Base of a table-top air pump unit; 20,000 a year. Datum: middle of the seam with the upper shell, x right, y back, z up (mm).
- Seam: 238 x 150 oval, leaning 8° forward, 42 above the table. The upper shell has a rebate 1.2 in from its edge, 2.65 high, and screw bosses ending at z 14 at (±26, -55) and (±86, 22).
- Pump, 305 g: motor in a rubber sleeve 42.8 across when clamped, 42 long, middle (-61, -19, -9). Strap screws at (-61, -49) and (-61, 11), z -14. Head's underside at z -29, around (-12, 13), on a pad squeezed to 2.
- Three valves, 18 wide, 30 long, undersides at z -30, at x 31, 53, 75, y -6. Clamp screws at x 17 and 89, z -8.
- Rear, z -20: switch 13.6 x 8.6 at x -46, M8 jack at -24, M12 air socket at 31.
- Four stick-on feet, 20 across.
- 13 W of heat; the pump breathes from inside. Parcel shocks of 30 g. Screws are 2.9 tapping.

The shell has to locate pump, valves and sockets as well as close the unit, and at 20,000 a year one ABS moulding does it all. The wall is 3 mm, and 2 mm round the niche. Ribs start at 1.6 mm, about half of that, to limit sink marks. Draft widens them to between 1.7 and 2.2 mm at the floor; the tall braces reach three quarters of the wall there, and may still leave marks on the underside and, where they meet the outer wall, low on the front and sides.

Two hollowed ribs carry the sleeve and two more stop its ends, with 0.3 mm of play at their tops. Two low ribs carry the head, and two notched ones locate the valves in 18.3 mm slots.

Four towers rise to z 14 to meet the upper bosses. Their 6.4 mm wells take the screw heads from below, and ribs brace them to the walls.

The rear niche is open behind and below, so the mould's halves form it and a single slide makes its three openings. A tongue 2.5 mm high fits the rebate with 0.15 mm of play.

Eight slots in the floor, 22 x 2.5 mm, give about 430 mm² for intake and cooling. Shallow recesses place the feet. The two front ones lie far enough back to leave a closed rim of about 1 mm at the underside's front edge; 3 mm further forward they would break out through it by up to 1.8 mm.

The part in FreeCAD (millimetres):

```python
"""Lower shell."""

import math
import FreeCAD as App
import Part
from FreeCAD import Vector

X_AXIS = Vector(1, 0, 0)
DRAFT = 1
TILT = 8  # the seam leans toward the user
SEAM_HEIGHT = 42  # over the table, at the unit's middle
UNIT = App.Placement(Vector(0, 0, SEAM_HEIGHT), App.Rotation(X_AXIS, TILT))
TABLE = UNIT.inverse()
HALF_WIDTH, HALF_DEPTH, FULLNESS = 119, 75, 3.1
WALL = 3
GATE_LAND = (12, 1.4)  # flat at the back of the lower shell, where its gate is cut off
LIP_HEIGHT = 2.5
LIP_OUTER = 1.35
LIP_INNER = 2.35
UNDERSIDE, TUB_ROWS, TUB_FULLNESS = 3.5, 8, 3.4
SIDE_TAPER, SIDE_BELLY, FRONT_TAPER, BACK_TAPER, TUB_EDGE = 14, 6, 7, 4.5, 2.5
FOOT_D = 20
FOOT_HEIGHT = 4.5
FOOT_SPOTS = [(side * 66, y) for side in (-1, 1) for y in (-47, 42)]  # along the table; the front recesses keep a 1 mm rim
VENT_WIDTH, VENT_LENGTH, VENT_PITCH, VENT_COUNT, VENT_Y = 2.5, 22, 7, 8, 40
BOSS_D, PILOT_D, CLEARANCE_D, RIB = 6.2, 2.3, 3.2, 1.6
PILOT_DEPTH, BOSS_FLOOR, BOSS_CORE = 9.5, 1.8, 3.2  # the lower shell's tall bosses are cored from below
TOWER_TOP, TOWER_D, TOWER_BORE, BRACE_TOP = 14, 10, 6.4, -2
SHELL_SCREWS = [(-26, -55, 37), (26, -55, 37), (-86, 22, 25), (86, 22, 25)]  # x, y, end of the pilot hole in the upper shell's boss
NICHE_HALF, NICHE_TOP, NICHE_Y, NICHE_WALL, PORT_Z = 60, -9, 60, 2, -20
REAR = App.Placement(Vector(0, NICHE_Y, PORT_Z - 0.25), App.Rotation(X_AXIS, -90 - DRAFT))  # z points out of the wall
ROCKER_X, JACK_X, JACK_THREAD, SOCKET_THREAD = -46, -24, 8, 12
PUMP = Vector(-31, -19, -9)  # middle of the motor's flange
MOTOR_D = 38
CRANKCASE = 38
PUMP_HEIGHT = 40
SLEEVE_WALL = 3
SLEEVE_LENGTH = 42
SLEEVE_SQUEEZE = 0.6
CRADLE_X = -61
CRADLE_SPAN = 30
REST_Y, REST_SPAN, REST_LENGTH = 32, 7, 36  # two ribs and a foam pad under the head
STRAP_DROP = 5
STRAP_HOLE_Y = 30
VALVE_XS, VALVE_Y = (53, 75, 31), -13  # on the pump's inlet, on its outlet, and the vent
SOCKET_X = VALVE_XS[2]
VALVE_WIDTH = 18
VALVE_HEIGHT = 20
VALVE_FRAME = 30
VALVE_HEAD = 14
VALVE_MID, COIL_Y, VALVE_RIB_SPAN = VALVE_XS[0], VALVE_Y + VALVE_HEAD / 2, 16
PLATE_HOLE_X = 36
PAD_SHEET = 3
PAD_SQUEEZE = 1
ROCKER_CUT = (13.6, 8.6)


def sin(degrees):
    return math.sin(math.radians(degrees))


def cos(degrees):
    return math.cos(math.radians(degrees))


def tan(degrees):
    return math.tan(math.radians(degrees))


def post(x, y, start, end, diameter, taper=DRAFT / 2):
    """A drafted upright boss or core pin: it has its diameter at start and widens toward end (narrows, with a negative taper)."""
    length = abs(end - start)
    return Part.makeCone(diameter / 2, diameter / 2 + length * tan(taper), length, Vector(x, y, start), Vector(0, 0, end - start))


def rounded(centres, radius, z=0):
    """A level outline of equal arcs about the centres, counterclockwise, joined by lines."""
    sweep = 360 / len(centres)
    arcs = []
    for i, (x, y) in enumerate(centres):
        circle = Part.Circle(Vector(x, y, z), Vector(0, 0, 1), radius)
        arcs.append(Part.Arc(circle, math.radians(i * sweep), math.radians((i + 1) * sweep)).toShape())
    edges = []
    for arc, following in zip(arcs, arcs[1:] + arcs[:1]):
        edges += [arc, Part.makeLine(arc.valueAt(arc.LastParameter), following.valueAt(following.FirstParameter))]
    return Part.Wire(edges)


def oval(half_width, front, back, fullness, place):
    """A full oval, between an ellipse and a rectangle."""
    turns = range(0, 360, 9)
    reach = [(abs(cos(t)) ** fullness + abs(sin(t)) ** fullness) ** (-1 / fullness) for t in turns]
    points = [place.multVec(Vector(half_width * r * sin(t), (front + back + (back - front) * r * cos(t)) / 2, 0)) for t, r in zip(turns, reach)]
    curve = Part.BSplineCurve()
    curve.interpolate(Points=points, PeriodicFlag=True, Parameters=[float(i) for i in range(len(points) + 1)])
    return Part.Wire([curve.toShape()])


def seam(inset, z=0):
    return oval(HALF_WIDTH - inset, inset - HALF_DEPTH, HALF_DEPTH - inset, FULLNESS, App.Placement(Vector(0, 0, z), App.Rotation()))


def tub(inset=0):
    """The lower shell's skin, from the tilted seam to the level underside; with inset, the room in it."""
    sections = [seam(1.1 * inset)]
    for share in (row / TUB_ROWS for row in range(1, TUB_ROWS + 1)):
        height = SEAM_HEIGHT + share * (UNDERSIDE + inset - SEAM_HEIGHT)
        place = TABLE * App.Placement(Vector(0, 0, height), App.Rotation(X_AXIS, TILT * (1 - share)))
        edge = TUB_EDGE * share ** 8 + inset * (1.1 - 0.55 * share ** 4)
        sections.append(oval(HALF_WIDTH - SIDE_TAPER * share - SIDE_BELLY * share ** 2 - edge, FRONT_TAPER * share + edge - HALF_DEPTH,
                             HALF_DEPTH - BACK_TAPER * share - edge, FULLNESS + (TUB_FULLNESS - FULLNESS) * share, place))
    return Part.makeLoft(sections, True, False, False, 8)


def niche(grow=0):
    top = NICHE_TOP + grow
    front = NICHE_Y - grow + (top - PORT_Z) * tan(DRAFT)
    radius = 3 + grow
    x, low, high = NICHE_HALF + grow - radius, front + radius, front + 40 - radius
    centres = [(x, high), (-x, high), (-x, low), (x, low)]
    return Part.makeLoft([rounded(centres, radius + depth * tan(DRAFT), top - depth) for depth in (0, 50)], True, True)


def rear_holes(reach=0):
    """The three openings in the niche, from the room behind its wall to reach outside it."""
    place = App.Placement(Vector(0, -WALL, 0), App.Rotation()) * REAR
    length, width = ROCKER_CUT
    faces = [Part.makePlane(length, width, Vector(ROCKER_X - length / 2, -width / 2, 0))]
    for x, thread in ((JACK_X, JACK_THREAD), (SOCKET_X, SOCKET_THREAD)):
        faces.append(Part.Face(Part.Wire([Part.makeCircle(thread / 2 + 0.15, Vector(x, 0, 0))])))
    return [face.transformed(place.toMatrix()).extrude(Vector(0, WALL + reach, 0)) for face in faces]


def rib(x, y, length, width, top):
    sections = []
    for depth in (0, 40):
        a = length / 2 + depth * tan(DRAFT / 2)
        b = width / 2 + depth * tan(DRAFT / 2)
        corners = [(-a, -b), (a, -b), (a, b), (-a, b), (-a, -b)]
        sections.append(Part.makePolygon([Vector(x + u, y + v, top - depth) for u, v in corners]))
    return Part.makeLoft(sections, True, True)


STRAP_SEAT = PUMP.z - STRAP_DROP
STRAP_SCREWS = [(CRADLE_X, PUMP.y + side * STRAP_HOLE_Y) for side in (-1, 1)]
PLATE_SEAT = PORT_Z + VALVE_HEIGHT / 2 + PAD_SHEET - PAD_SQUEEZE
PLATE_SCREWS = [(VALVE_MID + side * PLATE_HOLE_X, COIL_Y) for side in (-1, 1)]
FLOOR_BOSSES = [(x, y, STRAP_SEAT) for x, y in STRAP_SCREWS] + [(x, y, PLATE_SEAT) for x, y in PLATE_SCREWS]
REST = PUMP + Vector(CRANKCASE / 2, REST_Y, -PUMP_HEIGHT / 2 - PAD_SHEET)


def cradles():
    """Two ribs carry the pump's sleeve, two stop its ends, two carry the head, and two notched ones the valves."""
    ribs = []
    for span, radius in ((CRADLE_SPAN, MOTOR_D / 2 + SLEEVE_WALL - SLEEVE_SQUEEZE), (SLEEVE_LENGTH + RIB + 0.6, MOTOR_D / 2 + 1)):
        sleeve = Part.makeCylinder(radius, 200, PUMP - Vector(100, 0, 0), X_AXIS)
        ribs += [rib(CRADLE_X + side * span / 2, PUMP.y, RIB, MOTOR_D + 10, PUMP.z - 8).cut(sleeve) for side in (-1, 1)]
    ribs += [rib(REST.x, REST.y + side * REST_SPAN / 2, REST_LENGTH, RIB, REST.z + PAD_SQUEEZE) for side in (-1, 1)]
    seat = PORT_Z - VALVE_HEIGHT / 2
    width = VALVE_WIDTH + 0.3
    notches = [Part.makeBox(width, VALVE_FRAME, 3, Vector(x - width / 2, COIL_Y - VALVE_FRAME / 2, seat)) for x in VALVE_XS]
    ribs += [rib(VALVE_MID, COIL_Y + side * VALVE_RIB_SPAN / 2, max(VALVE_XS) - min(VALVE_XS) + VALVE_WIDTH + 4, RIB, seat + 3).cut(notches)
             for side in (-1, 1)]
    return ribs


def tongue():
    outer = Part.makeLoft([seam(LIP_OUTER), seam(LIP_OUTER + 0.3, LIP_HEIGHT)], True)
    inner = Part.makeLoft([seam(LIP_INNER + 0.2), seam(LIP_INNER + 0.1, LIP_HEIGHT)], True)
    return outer.cut(inner)


def tower_bores():
    """The screws' wells, entered from below."""
    return [post(x, y, TOWER_TOP - WALL, -60, TOWER_BORE) for x, y, _ in SHELL_SCREWS]


def towers():
    """The screws' towers, rooted halfway into the sloping floor."""
    root = (UNDERSIDE + WALL / 2 - SEAM_HEIGHT) / cos(TILT)
    return [post(x, y, TOWER_TOP, root - y * tan(TILT), TOWER_D) for x, y, _ in SHELL_SCREWS]


def braces():
    """Ribs that tie each tower to the nearest wall, and the two front towers to each other"""
    (_, front, _), (half, _, _), *sides = SHELL_SCREWS
    return [rib(0, front, 2 * half, RIB, BRACE_TOP - 8), *[rib(side * half, front - 15, RIB, 30, BRACE_TOP) for side in (-1, 1)],
            *[rib(x + math.copysign(20, x), y, 40, RIB, BRACE_TOP) for x, y, _ in sides]]


def tub_outside():
    width, height = GATE_LAND
    land = Part.makeBox(width, 1, height, Vector(-width / 2, HALF_DEPTH - 0.9, -height))
    outside = tub().fuse(land).removeSplitter()
    outside = outside.cut(niche())
    recesses = []
    for x, y in FOOT_SPOTS:
        recess = Part.makeCone(FOOT_D / 2 + 1, FOOT_D / 2 + 0.3, 3)
        recess.Placement = TABLE * App.Placement(Vector(x, y, FOOT_HEIGHT - 3), App.Rotation())
        recesses.append(recess)
    outside = outside.cut(recesses)
    return outside.cut([post(x, y, z - PILOT_DEPTH - BOSS_FLOOR, -60, BOSS_CORE) for x, y, z in FLOOR_BOSSES])


def tub_inside():
    """What the lower shell's core fills below the seam: the room and the pilot holes, less ribs and bosses."""
    room = tub(WALL).cut([niche(NICHE_WALL), *cradles()])
    room = room.cut(braces())
    room = room.cut([post(x, y, z, -60, BOSS_D) for x, y, z in FLOOR_BOSSES])
    return room.fuse([post(x, y, z, z - PILOT_DEPTH, PILOT_D, -DRAFT / 2) for x, y, z in FLOOR_BOSSES])


def vents():
    place = TABLE * App.Placement(Vector(0, 0, UNDERSIDE), App.Rotation())
    reach = (VENT_LENGTH - VENT_WIDTH) / 2
    slots = []
    for i in range(VENT_COUNT):
        x = (i - (VENT_COUNT - 1) / 2) * VENT_PITCH
        face = Part.Face(rounded([(x, VENT_Y + reach), (x, VENT_Y - reach)], VENT_WIDTH / 2))
        slots.append(face.transformed(place.toMatrix()).extrude(Vector(0, 0, WALL + 1)))
    return slots


def tower_holes():
    return [post(x, y, TOWER_TOP - WALL, TOWER_TOP, CLEARANCE_D) for x, y, _ in SHELL_SCREWS]


shell = tub_outside().cut(tub_inside())
shell = shell.fuse([tongue(), *towers()]).removeSplitter()
shell = shell.cut(tower_bores())
shell = shell.cut([*vents(), *rear_holes(1), *tower_holes()])

result = shell.removeSplitter()
Part.show(result)
```
